This frame carries a stepper and its driver on four soft mounts above a susceptor lift's screw, as drawn; in use the lift is upside down under the chamber floor, and the frame hangs from the mounts. In mm from the screw axis and the mounts' tops, their M4 studs stand 10 high at x ±20.3, y -17 and -57, and take 5 mm lock nuts; a 28 mm bearing cap ends at z -0.5, and the shaft end, z 10.5 to 20.5, gets a coupling tightened from behind (+y); the motor plate lies at z 55.8 on 3 mm dowels at x 0, y -81.825 and 18.325, with M3 screws at x ±16 beside each, and its size 23 motor, 41 mm long, enters sideways, sits at y -47 on the plate's near side and turns the coupling through a 2 to 1 belt on the far side; the driver's M2.5 screws enter at x 29, in line with the dowels, z 3.8 and 52.5. Cables are tied front and rear, stall torque is 0.7 N m, air reaches 60 °C, nothing may flake, one person lifts it overhead, and 300 are needed yearly.

Two dowels 100.15 mm apart set the motor's place, so I put them in the end walls of a one-piece U, milled from 6061 and black anodised. The sides stay open for the motor to slide in.

Walls and floor are 6.35 mm thick. That leaves 1.7 mm of metal on each side of a dowel, and the load is small: the belt doubles the motor's 0.7 N m, and 1.4 N m / 0.1 m = 14 N on each. The M3 and M2.5 threads go into the same walls.

The mounts' nuts sit in counterbores 2.5 mm deep. There, 3.85 mm of floor and a 5 mm nut fit on a 10 mm stud; on the full floor they would need 11.35 mm. A 30 mm hole passes the shaft end, and the bearing cap if the frame is pushed toward the lift.

A 40.5 mm window goes through both walls. The rear one lets a key reach the coupling, and both save weight. M3 holes beside them take cable-tie mounts.

CAD program (build123d, mm):

```python
"""Head. The brief's zero, on the screw axis at the mounts' tops, is x -34.5, y 97, z 140.5 here."""

from build123d import *

PX = (1, 0, 0)
NX = (-1, 0, 0)
PY = (0, 1, 0)
PZ = (0, 0, 1)
NZ = (0, 0, -1)
PITCH = {2.5: 0.45, 3: 0.5, 4: 0.7, 5: 0.8}
CLEAR = {2.5: 2.9, 3: 3.4, 4: 4.5, 5: 5.5}
PRESS = 0.02  # holes for dowels are reamed this much under
AXIS_X = -34.5
SCREW_Y = 97
SHELF_W = 58
SHELF_TOP = 132.5
LEFT, RIGHT = AXIS_X - SHELF_W / 2, AXIS_X + SHELF_W / 2
CAP_D = 28
MOUNT_H = 8
MOUNT_SEAT_D = 11
MOUNT_SEAT = 2.5
MOUNTS = [(AXIS_X + dx, y) for dx in (-20.3, 20.3) for y in (40, 80)]
HEAD_Y, HEAD_Z, HEAD_WALL = (12, 118.5), (SHELF_TOP + MOUNT_H, 196.3), 6.35
WALL_Y = (HEAD_Y[0] + HEAD_WALL / 2, HEAD_Y[1] - HEAD_WALL / 2)
PORT_D, PORT_Z, TIE_SPAN, TIE_Z = 40.5, 171, 24, 180.3
ADAPTER_SCREWS = [(y, z) for y in WALL_Y for z in (144.3, 193)]
ON_FLOOR = (Align.CENTER, Align.CENTER, Align.MIN)


def at(point, way=PZ, turn=0):
    """A place at the point, with its z axis along the way."""
    return Plane(point, x_dir=PY if way[0] else PX, z_dir=way).location * Rot(0, 0, turn)


def block(xs, ys, zs, mode=Mode.ADD):
    with Locations((sum(xs) / 2, sum(ys) / 2, sum(zs) / 2)):
        Box(*(abs(b - a) for a, b in (xs, ys, zs)), mode=mode)


def bore(mouths, way, d, depth, mode=Mode.SUBTRACT):
    with Locations(*[at(mouth, way) for mouth in mouths]):
        Cylinder(d / 2, depth, align=ON_FLOOR, mode=mode)


def blind_tap(mouths, way, d, depth):
    """A thread, and its pilot hole 2.5 pitches deeper."""
    bore(mouths, way, d, depth)
    bore(mouths, way, d - PITCH[d], depth + 2.5 * PITCH[d])


with BuildPart() as head:
    block((LEFT, RIGHT), HEAD_Y, HEAD_Z)
    block((LEFT, RIGHT), (HEAD_Y[0] + HEAD_WALL, HEAD_Y[1] - HEAD_WALL), (HEAD_Z[0] + HEAD_WALL, HEAD_Z[1]), Mode.SUBTRACT)
    bore([(AXIS_X, HEAD_Y[0], PORT_Z)], PY, PORT_D, HEAD_Y[1])
    bore([(AXIS_X + dx, HEAD_Y[0], TIE_Z) for dx in (-TIE_SPAN, TIE_SPAN)], PY, 3, HEAD_Y[1])
    bore([(AXIS_X, SCREW_Y, HEAD_Z[0])], PZ, CAP_D + 2, HEAD_WALL)
    bore([(x, y, HEAD_Z[0]) for x, y in MOUNTS], PZ, CLEAR[4], HEAD_WALL)
    bore([(x, y, HEAD_Z[0] + HEAD_WALL) for x, y in MOUNTS], NZ, MOUNT_SEAT_D, MOUNT_SEAT)
    bore([(AXIS_X, y, HEAD_Z[1]) for y in WALL_Y], NZ, 3 - PRESS, 8)  # mate: motor plate, on two 3 mm dowels
    blind_tap([(AXIS_X + dx, y, HEAD_Z[1]) for dx in (-16, 16) for y in WALL_Y], NZ, 3, 6)  # and four M3 screws
    blind_tap([(RIGHT, y, z) for y, z in ADAPTER_SCREWS], NX, 2.5, 7.2)

result = head.part
```
